Behind the camera pedestal of an outdoor robot is an opening through which dealers reach the head's clamp screw and its plugs, which are sealed in themselves. This part closes it. Heights count from the deck, lengths rearward from the lower fixing face. That face has two M4 nuts, 34 high and 13 mm each side of centre; the upper one stands 41 mm further back, with M4 threads 220 high at the same spacing. The plastic cover beside the opening has its rear edges at 3 mm, upright to 186 high; they then slope back to 44 mm at 208 high and rise upright to the cover's top, whose underside is at 248. Between its walls there is 102.5 mm below and 104 mm above. Expect rain, a knock from a boot, and many removals. 200 a year.

The opening's outline has two upright runs with a slope between them, and a strip of sheet follows that with two bends of 62°. I use 3 mm 5052, laser cut, bent, tumbled and powder coated. At this thickness the door lies on both fixing faces and ends flush with the cover's edges. It has no ribs or frame; a boot's knock is to be tested.

It is 101 mm wide, which leaves 0.75 mm to the cover's walls below and 1.5 mm above, enough for paint and for the scatter of the bends. It starts 0.5 mm above the deck and ends 247 mm up, just under the cover's top. The upper corners are rounded by 5 mm.

Four 4.5 mm holes take the screws, all from behind, so the door comes straight off. They are drilled in a jig, which holds the distance across the two bends. I add no gasket, since the plugs inside are sealed.

The model, in FreeCAD:

```python
"""Pedestal door. x points rearward, with the lower fixing face at x = 45; z points up, with the deck at z = 486."""

import FreeCAD as App
import Part
from FreeCAD import Vector

CLEAR = {4: 4.5}
DECK_TOP = 486
PEDESTAL = [(-112, DECK_TOP), (48, DECK_TOP), (48, 672), (89, 694), (89, 738), (-56, 718), (-72, 702)]
DOOR_W = 101
DOOR_T = 3
DOOR_TOP = 733
DOOR_SCREW_Y = 13
TIE_Z = 520
CAP_Z = 700
CAP_T = 12
CAP_END = 86


def pierce(shape, places, d, reach=14):
    """Cuts holes along x, with their middles at the given places."""
    holes = [Part.makeCylinder(d / 2, reach, p - Vector(reach / 2, 0, 0), Vector(1, 0, 0)) for p in places]
    return shape.cut(holes)


def bend_radius(t):
    return 1.5 * t


def bent(line, t, width):
    """Sheet bent along a middle line of (x, z) points, extruded to both sides of y = 0."""
    points = [Vector(x, 0, z) for x, z in line]
    ways = [(b - a).normalize() for a, b in zip(points, points[1:])]
    lefts = [Vector(-w.z, 0, w.x) for w in ways]
    mitres = [lefts[0], *((a + b) / (1 + a.dot(b)) for a, b in zip(lefts, lefts[1:])), lefts[-1]]
    faces = {side: [p + m * (side * t / 2) for p, m in zip(points, mitres)] for side in (1, -1)}
    outline = faces[-1] + faces[1][::-1] + faces[-1][:1]
    sheet = Part.Face(Part.makePolygon(outline)).extrude(Vector(0, width, 0))
    sheet.translate(Vector(0, -width / 2, 0))

    inner, outer = [], []
    for k, (a, b) in enumerate(zip(ways, ways[1:]), 1):
        for side in (1, -1):
            inside = side * (a.x * b.z - a.z * b.x) > 0
            (inner if inside else outer).append(faces[side][k])
    for corners, radius in ((inner, bend_radius(t)), (outer, bend_radius(t) + t)):
        edges = [e for e in sheet.Edges if any((e.CenterOfMass - c).Length < 0.001 for c in corners)]
        sheet = sheet.makeFillet(radius, edges)
    return sheet


DOOR_LINE = [(x - DOOR_T / 2, z) for x, z in [(PEDESTAL[1][0], DECK_TOP + 0.5), (PEDESTAL[2][0], PEDESTAL[2][1] + 1), (PEDESTAL[3][0], PEDESTAL[3][1] + 1), (PEDESTAL[3][0], DOOR_TOP)]]
LOW_DOOR_SCREWS = [Vector(PEDESTAL[1][0], y, TIE_Z) for y in (-DOOR_SCREW_Y, DOOR_SCREW_Y)]
TOP_DOOR_SCREWS = [Vector(CAP_END + DOOR_T, y, CAP_Z + CAP_T / 2) for y in (-DOOR_SCREW_Y, DOOR_SCREW_Y)]


def make_pedestal_door():
    door = bent(DOOR_LINE, DOOR_T, DOOR_W)
    top_corners = [e for e in door.Edges if abs(e.CenterOfMass.z - DOOR_TOP) < 0.001 and abs(e.Length - DOOR_T) < 0.001]
    door = door.makeFillet(5, top_corners)
    return pierce(door, LOW_DOOR_SCREWS + TOP_DOOR_SCREWS, CLEAR[4], 8)


result = make_pedestal_door()
Part.show(result)
```
